- Two of these, one from each face, join a plastic gear to a steel shaft; 40,000 a year.
- Gear: acetal, 12 mm wide, 39.6 mm across the tooth roots. Its bore will be cut to suit this part, and at least 6 mm of rim must stay under the teeth.
- Shaft: 16 mm, with a round-ended key, 5 mm wide and 12 long, that stands 2 mm proud.
- Two circlips on the shaft hold the pair together; their inner faces are 15.4 mm apart.
- Torque for the pair: 7.4 N m at the peak, reversing.
- Greased, -26 to 65 °C.
- The gear must not slide off sideways.

A key straight into the acetal would press with 7.4 / 0.008 = 925 N on the 2 x 7 mm of its flat side, 66 MPa, and work loose as it reverses. The insert takes the key in steel and passes the torque on over a larger area.

Twelve round lobes, 27.5 mm over the tips, leave the 6 mm of rim. Each carries 7,400 / 13.1 / 12 = 47 N on about 1.3 x 12 mm, so the acetal sees 3 MPa.

At 40,000 a year a press tool pays, and sintered steel comes out with lobes, bore and keyway finished. All of them run straight along the pressing direction, and the only step is the flange.

That flange, 31 mm across and 1.5 thick, keeps the gear from sliding off. Each insert is 7.6 mm long. The two meet in the middle and fill 15.2 of the 15.4 mm between the circlips, so the circlips clamp no plastic. The keyway's middle lies under a lobe, with 3.5 mm of wall, but its corners come under the gaps beside that lobe, where only 1.9 mm are left. Turning the lobes by 15 degrees against the keyway would put the corners under lobes and raise the least wall to 2.1 mm; that costs nothing if it is done before the press tool is made. Either way the same part fits either face.

The part in build123d (millimetres):

```python
"""Wheel insert."""

import math
from build123d import *

INSERT_D, INSERT_FLANGE, INSERT_BORE, INSERT_L = 31, 1.5, 16.1, 7.6  # one goes into each face of the wheel, and the circlips hold the two together
LOBE_ROOT_D, LOBE_TIP_D, LOBE_R, LOBES, LOBE_PLAY = 25, 27.6, 1.6, 12, 0.06  # 6 mm of rim, 1.3 tooth depths, lie over them
KEY_W = 5
KEY_HUB = 2.3
SCREW_D = 16


def ring(outer, bore, z0, z1, edge=0.0):
    with BuildPart() as body:
        with BuildSketch(Plane.XY.offset(z0)):
            Circle(outer / 2)
            if bore:
                Circle(bore / 2, mode=Mode.SUBTRACT)
        extrude(amount=z1 - z0)
        if edge:
            chamfer(body.edges().filter_by(GeomType.CIRCLE), edge)
    return body.part


def insert_lobes(less=0.0):
    root = (LOBE_ROOT_D - less) / 2
    with BuildSketch() as lobes:
        Circle(root)
        with PolarLocations(LOBE_TIP_D / 2 - LOBE_R, LOBES):
            Circle(LOBE_R - less / 2)
        fillet([v for v in lobes.vertices() if abs(math.hypot(v.X, v.Y) - root) < 1e-4], (LOBE_R + less) / 2)
    return lobes.sketch


def insert_bore():
    with BuildSketch() as bore:
        Circle(INSERT_BORE / 2)
        with Locations(((SCREW_D / 2 + KEY_HUB) / 2, 0)):
            RectangleRounded(SCREW_D / 2 + KEY_HUB, KEY_W + 0.06, 0.25)
    return bore.sketch


with BuildPart() as insert:
    add(ring(INSERT_D, 0, 0, INSERT_FLANGE))
    extrude(insert_lobes(LOBE_PLAY), amount=INSERT_L)
    extrude(insert_bore(), amount=INSERT_L, mode=Mode.SUBTRACT)

result = insert.part
```
